The gripper's palm sits on the end of a wrist spindle, and this nut holds it there. It is wet, on an arm that works at 300 m.

Datum: z = 0 at the nut's seat in the palm, positive outward.

- Spindle: M24 × 1 thread from z = 1 to 5.5, where the spindle ends; hardened stainless steel.
- Palm: aluminium, 25 mm bore, with a 35 mm recess 2 mm deep round the seat.
- When the jaw opens, the palm is pushed outward with 1,800 N, 2,400 N at peak.
- A 6 mm pin crosses in front, with its near side at z = 6.1 when the jaw is shut.
- It must be tightened from the front, between the palm's cheeks.
- 40 a year.

There are only 6.1 mm between the seat and the pin, so the nut is a flat ring 5.5 mm long that ends flush with the spindle. It is tightened from the front, so four 2.5 mm holes in that face take a pin spanner, and threadlocker keeps the setting.

The outside is 34 mm, which leaves 0.5 mm all round in the recess. On the palm's aluminium 2,400 N then gives about 6 MPa. The fine thread engages over 4.5 mm and sees about 10 MPa in shear, so length isn't a problem.

It is turned from 316 bar, which needs no coating in the sea. Small chamfers on the outer edges keep it from scraping the anodised recess.

The part in FreeCAD (millimetres):

```python
"""Palm nut."""

import math

import FreeCAD as App
import Part
from FreeCAD import Vector

SPINDLE_Z = (98, 166.5)
PALM_Z = (149.5, 163)
PALM_THREAD, PALM_NUT_D, PALM_NUT_Z = 24, 34, PALM_Z[1] - 2  # M24 x 1


def polar(radius, angle):
    return radius * math.cos(math.radians(angle)), radius * math.sin(math.radians(angle))


def circle_of(radius, count, start=0):
    return [polar(radius, start + 360 * k / count) for k in range(count)]


def make_palm_nut():
    """Draws the palm against the spindle's shoulder. A pin spanner tightens it, with threadlocker."""
    length = SPINDLE_Z[1] - PALM_NUT_Z
    body = Part.makeCylinder(PALM_NUT_D / 2, length)
    rims = [edge for edge in body.Edges if isinstance(edge.Curve, Part.Circle)]
    body = body.makeChamfer(0.3, rims)

    bore = Part.makeCylinder(PALM_THREAD / 2, length + 2, Vector(0, 0, -1))
    holes = [
        Part.makeCylinder(2.5 / 2, 3.5 + 1, Vector(x, y, length - 3.5))
        for x, y in circle_of((PALM_THREAD + PALM_NUT_D) / 4, 4, 45)
    ]
    return body.cut([bore] + holes)


result = make_palm_nut()
Part.show(result)
```
